Job: keep a gripper's mounting plate concentric with the robot's tool flange. Six M10 screws clamp the joint and a dowel sets its angle, so your piece only centres.

With the joint plane as zero, the flange above has a recess 80 in diameter and 25 deep. The aluminium plate below has a seat of 80, 10 deep, with a 70 hole going on through it. An air hose and a bus cable, each 8 thick, pass down the middle and twist with the wrist. The plate is taken off when grippers are changed, so the piece must go in and out by hand and must not hold the joint open. One per machine, 20 machines a year.

Two recesses of the same diameter need a loose spigot between them, and a plain ring leaves the middle free for hose and cable.

It is turned from C45 tube and blackened. Steel keeps its edge when aluminium parts are slid over it repeatedly. The outside is 79.96, a sliding fit of 0.04 in both recesses. Chamfers of 1 mm at both outer edges lead it in.

The ring stands on the floor of the plate's seat, 10 below the joint, and rises 23.8 above it, 33.8 in all. That leaves 1.2 under the roof of the flange's recess. At general tolerances (ISO 2768-m) the two recesses' depths can each stray by 0.2 and the ring's height by 0.3, 0.7 together. With a gap of only 0.2 the ring could then hold the joint open by 0.5; with 1.2 at least 0.5 stays free, and the flange faces always meet first.

The wall is 3 thick. Clamping and torque go through screws and dowel, so it carries little, and its bore of about 74 is wider than the 70 hole below.

CAD program (build123d, mm):

```python
"""Centring ring."""

from build123d import *

SLIP = 0.04  # a sliding fit, taken off the shaft
NECK_RECESS = (80, 25)
RING_SEAT = 10


def outline(*corners):
    """A polygon; a corner (u, v, r) is rounded."""
    with BuildSketch() as sketch:
        turning = sum(a[0] * b[1] - b[0] * a[1] for a, b in zip(corners, corners[1:] + corners[:1]))
        Polygon(*[c[:2] for c in corners[::1 if turning > 0 else -1]], align=None)
        for u, v, r in (c for c in corners if len(c) > 2 and c[2]):
            fillet(sketch.vertices().sort_by_distance((u, v, 0))[0], r)
    return sketch.sketch


def turned(profile):
    """Revolves the profile (radius, z) about z."""
    revolve(Plane.XZ * outline(*profile), Axis.Z)


r, top = (NECK_RECESS[0] - SLIP) / 2, NECK_RECESS[1] - 1.2  # the depths and the height can stray by 0.7 together
with BuildPart() as piece:
    turned([(r - 3, -RING_SEAT), (r - 1, -RING_SEAT), (r, 1 - RING_SEAT), (r, top - 1), (r - 1, top), (r - 3, top)])

result = piece.part
```
